- Housing of a server cooler's fan: it holds the motor and guides the air. Standard 120 × 120 × 25 case, holes on a 105 square for hooks of 1.2 mm wire.
- Datum: axis at the outlet face, z towards the inlet.
- Impeller: tip radius 56.3, blades from z = 6 to 23; hub radius 21.8, from z = 5 up.
- Motor: knurled bearing tube, 8 across, foot at z = 2.5; board 37 across, underside at z = 6.5. Its 2.5 mm lead already carries a 12.7 × 10.2 plug and needs strain relief.
- Rubber pads on all eight corners: outside 120 square, legs 27, inner arc at radius 66. Their faces stand 1 proud and sink 1.2; skirts 1.2 thick reach 5.2 deep. Pegs of 3, at 8.2 from the hole along both edges, have barbs 3.6 across, 4.75 below the face.
- Clips pull 10 to 18 N a side. Flame rating V-0. 40,000 a year.

A stiff, flame-rated shape with this much detail, 40,000 times a year, is a moulding: PBT-GF30 V0. Core and cavity meet along the axis, and four slides form the waist between the flanges.

The bore starts at radius 57.6 and opens by 0.6° for draft, which leaves about 1.4 at the blade tips. Three steps widen the inlet. The body is 119.5 square, so the pads make up the 120.

Four curved struts, 3.6 high, stay 1.4 below the hub. They carry a seat with a boss bored 7.9 (+0.03/−0.06), so the 8 mm knurl always grips.

The plug can't pass through a small hole, so the seat's rim has an open notch, 3.5 wide, and the lead slips in sideways. A channel 2.1 wide along one strut pinches the 2.5 lead and takes its pull.

At the pegs the flange's back lies about 4.7 below the frame's face, just short of the barbs.

CAD program (FreeCAD, mm):

```python
"""Fan frame."""

import math

import FreeCAD as App
import Part
from FreeCAD import Vector

FAN, FAN_T, FAN_HOLES, FAN_HOLE = 120, 25, 105, 4.4
FRAME, FLANGE, DRAFT, BORE_DRAFT = 119.5, 4.4, 1, 0.6
BORE_R, RING_R, FLARE_R, FLARE_Z = 57.6, 60.6, 64.5, 15
STEPS, STEP_R, STEP_H, INLET_FLAT = 3, 0.9, 1.7, 116.6
HOLE_R = FAN_HOLES / math.sqrt(2)
POST = [(BORE_R + 1, 0.9), (HOLE_R - 5.2, 0.9), (HOLE_R - 1.6, 3.5), (HOLE_R + 0.4, 3.5)]  # rib and half tube at each hole
STRUT, STRUT_W, STRUT_H = [(9, 15), (36, 1), (53.5, -22)], 8, 3.6
SEAT_R, SEAT_T, BOSS_D, BOSS_H = 21.5, 2, 13, 6.5  # motor seat; the motor's bearing tube is pressed into the boss
LEAD_D, LEAD_GRIP = 2.5, 0.4  # a channel in one strut pinches the lead's jacket and takes its pull
NOTCH_W = 3.5  # open through the seat's rim: the lead slips in sideways with its plug on
PAD_PROUD, PAD_SUNK, PAD_SKIRT, PAD_DEEP, PAD_LEG, PAD_ARC = 1, 1.2, 1.2, 5.2, 27, 66
PEG_D = 3
PEG_HEAD = 3.6
PEGS = [(0, -8.2), (-8.2, 0)]  # from the hole
TUBE_D = 8
TIGHT = 0.1

Z = Vector(0, 0, 1)


def slope(height, degrees=DRAFT):
    return height * math.tan(math.radians(degrees))


def cone(bottom_r, top_r, height, at=(0, 0, 0)):
    return Part.makeCone(bottom_r, top_r, height, Vector(*at))


def polygon(points):
    return Part.Face(Part.makePolygon(points + points[:1]))


def square_block(side, height, at=(0, 0, 0), radius=0):
    """Block centred on a point of its bottom, its upright edges rounded."""
    x, y, z = at
    block = Part.makeBox(side, side, height, Vector(x - side / 2, y - side / 2, z))
    if radius:
        upright = [e for e in block.Edges if abs(e.tangentAt(e.FirstParameter).z) > 0.5]
        block = block.makeFillet(radius, upright)
    return block


def across(point, heading, profile):
    """Upright face at a point of the floor, facing along the heading."""
    side = Z.cross(heading)
    return polygon([Vector(*point, 0) + side * x + Z * z for x, z in profile])


def section(point, heading, width, height, draft):
    half, top = width / 2, width / 2 - slope(height, draft)
    return across(point, heading, [(-half, 0), (half, 0), (top, height), (-top, height)])


def round_end(point, heading, width, height, draft):
    """Half round behind the point, closing a bar that runs along the heading."""
    half, top = width / 2, width / 2 - slope(height, draft)
    profile = across(point, heading, [(0, 0), (half, 0), (top, height), (0, height)])
    return profile.revolve(Vector(*point, 0), Z, 180)


def strut_bar(width, height, draft=0):
    """Round-ended bar along the strut's arc."""
    arc = Part.Arc(*[Vector(*p, 0) for p in STRUT]).toShape()
    start, end = arc.tangentAt(arc.FirstParameter), arc.tangentAt(arc.LastParameter)
    bar = section(STRUT[0], start, width, height, draft).revolve(
        arc.Curve.Center, Vector(0, 0, -1), math.degrees(arc.Length / arc.Curve.Radius)
    )
    return bar.fuse([
        round_end(STRUT[0], start, width, height, draft),
        round_end(STRUT[-1], end * -1, width, height, draft),
    ])


def pad_shell(play=0):
    """Face and skirt of a corner pad, about the fan's hole; z = 0 is the frame's face."""
    centre, corner = (-FAN_HOLES / 2, -FAN_HOLES / 2), (FAN - FAN_HOLES) / 2
    height = PAD_PROUD + PAD_DEEP
    leg = 2 * (PAD_LEG + play)
    inside = square_block(FAN - 2 * PAD_SKIRT, PAD_DEEP, (*centre, PAD_SUNK), corner - PAD_SKIRT)
    return (
        square_block(FAN, height, (*centre, -PAD_PROUD), corner)
        .cut(Part.makeCylinder(PAD_ARC - play, height, Vector(*centre, -PAD_PROUD)))
        .common(square_block(leg, height, (corner, corner, -PAD_PROUD)))
        .cut(inside)
    )


def corners():
    """The eight corners of a fan: four at the outlet, four at the inlet."""
    outlet = App.Placement()
    inlet = App.Placement(Vector(0, 0, FAN_T), App.Rotation(Vector(1, 0, 0), 180))
    to_hole = App.Placement(Vector(FAN_HOLES / 2, FAN_HOLES / 2, 0), App.Rotation())
    return [
        face * App.Placement(Vector(), App.Rotation(Z, 90 * k)) * to_hole
        for face in (outlet, inlet)
        for k in range(4)
    ]


def lead_channel():
    height = LEAD_D + LEAD_GRIP / 2
    width = LEAD_D - LEAD_GRIP
    x, y = STRUT[-1]
    run = FRAME / 2 - x
    return strut_bar(width, height).fuse([
        Part.makeCylinder(LEAD_D / 2 + 0.4, height, Vector(x, y, 0)),
        Part.makeBox(run, width, height, Vector(x, y - width / 2, 0)),
    ])


def corner_holes():
    holes = cone(FAN_HOLE / 2, FAN_HOLE / 2 - slope(FAN_T / 2, BORE_DRAFT), FAN_T / 2)
    for x, y in PEGS:
        holes = holes.fuse(cone(PEG_D / 2 + slope(PAD_DEEP, BORE_DRAFT), PEG_D / 2, PAD_DEEP, (x, y, 0)))
        holes = holes.fuse(cone(PEG_HEAD / 2 + PAD_SUNK, 0, PEG_HEAD / 2 + PAD_SUNK, (x, y, 0)))  # leads the barb in
    return holes


def frame_body():
    far = FAN / math.sqrt(2)
    throat_z = FAN_T - STEPS * STEP_H
    throat_r = BORE_R + slope(throat_z, BORE_DRAFT)

    # the stepped inlet ring, cut off at the frame's four sides
    stairs = [(throat_r + (k + out) * STEP_R, throat_z + (k + up) * STEP_H) for k in range(STEPS) for out, up in ((0.6, 0), (1, 1))]
    profile = [(0, throat_z), *stairs, (0, FAN_T)]
    squares = []
    for z in (0, FAN_T + 1):
        half = INLET_FLAT / 2 + slope(z - FAN_T)
        points = [Vector(-half, -half, z), Vector(half, -half, z), Vector(half, half, z), Vector(-half, half, z)]
        squares.append(Part.makePolygon(points + points[:1]))
    inlet = (
        polygon([Vector(r, 0, z) for r, z in profile])
        .revolve(Vector(), Z, 360)
        .common(Part.makeLoft(squares, True))
    )

    strut = strut_bar(STRUT_W, STRUT_H, 12)
    struts = strut.fuse([strut.rotated(Vector(), Z, 90 * k) for k in range(1, 4)])
    outward = Vector(0, 1, 0)
    notch = (
        section(STRUT[0], outward, NOTCH_W, STRUT_H, -2)
        .extrude(outward * (SEAT_R - STRUT[0][1]))
        .fuse(round_end(STRUT[0], outward, NOTCH_W, STRUT_H, -2))
    )
    # both cones are turned to have their seams in the notch
    notch_angle = math.degrees(math.atan2(SEAT_R - SEAT_T, STRUT[0][0]))
    seat = cone(SEAT_R, SEAT_R - slope(STRUT_H, 2), STRUT_H).rotated(Vector(), Z, notch_angle)
    recess = cone(SEAT_R - SEAT_T, SEAT_R - SEAT_T + slope(STRUT_H, 2), STRUT_H, (0, 0, SEAT_T)).rotated(Vector(), Z, notch_angle)
    struts = (
        struts.common(Part.makeCylinder(BORE_R + 1, STRUT_H))
        .fuse(seat)
        .cut(recess)
        .cut(notch)
    )

    sink_r = (TUBE_D + 0.6) / 2
    boss = (
        cone(BOSS_D / 2 + slope(BOSS_H), BOSS_D / 2, BOSS_H)
        .cut(Part.makeCylinder((TUBE_D - TIGHT) / 2, BOSS_H - SEAT_T, Vector(0, 0, SEAT_T)))
        .cut(cone(0, sink_r, sink_r, (0, 0, BOSS_H - sink_r)))
    )

    # two flanges and the ring between them
    profile = [(0, 0), (far, 0), (far, FLANGE), (RING_R, FLANGE + slope(far - RING_R)), (RING_R, FLARE_Z),
               (FLARE_R, FAN_T - FLANGE - slope(far - FLARE_R)), (far, FAN_T - FLANGE), (far, FAN_T), (0, FAN_T)]
    frame = (
        polygon([Vector(r, 0, z) for r, z in profile])
        .revolve(Vector(), Z, 360)
        .common(square_block(FRAME, FAN_T, radius=(FRAME - FAN_HOLES) / 2))
    )
    outline = [(d, -w) for d, w in POST] + POST[::-1]
    post = polygon([Vector(x, y, 0) for x, y in outline]).extrude(Vector(0, 0, FAN_T))
    for k in range(4):
        frame = frame.fuse(post.rotated(Vector(), Z, 45 + 90 * k))
    frame = (
        frame.cut(cone(BORE_R, throat_r, throat_z))
        .cut(inlet)
        .fuse(struts)
        .fuse(boss)
        .cut(lead_channel())
    )
    pad = pad_shell(0.1)
    for corner in corners():
        frame = frame.cut(pad.transformed(corner.toMatrix()))
    return frame


frame = frame_body()
holes = corner_holes()
for corner in corners():
    frame = frame.cut(holes.transformed(corner.toMatrix()))

result = frame.removeSplitter()
Part.show(result)
```
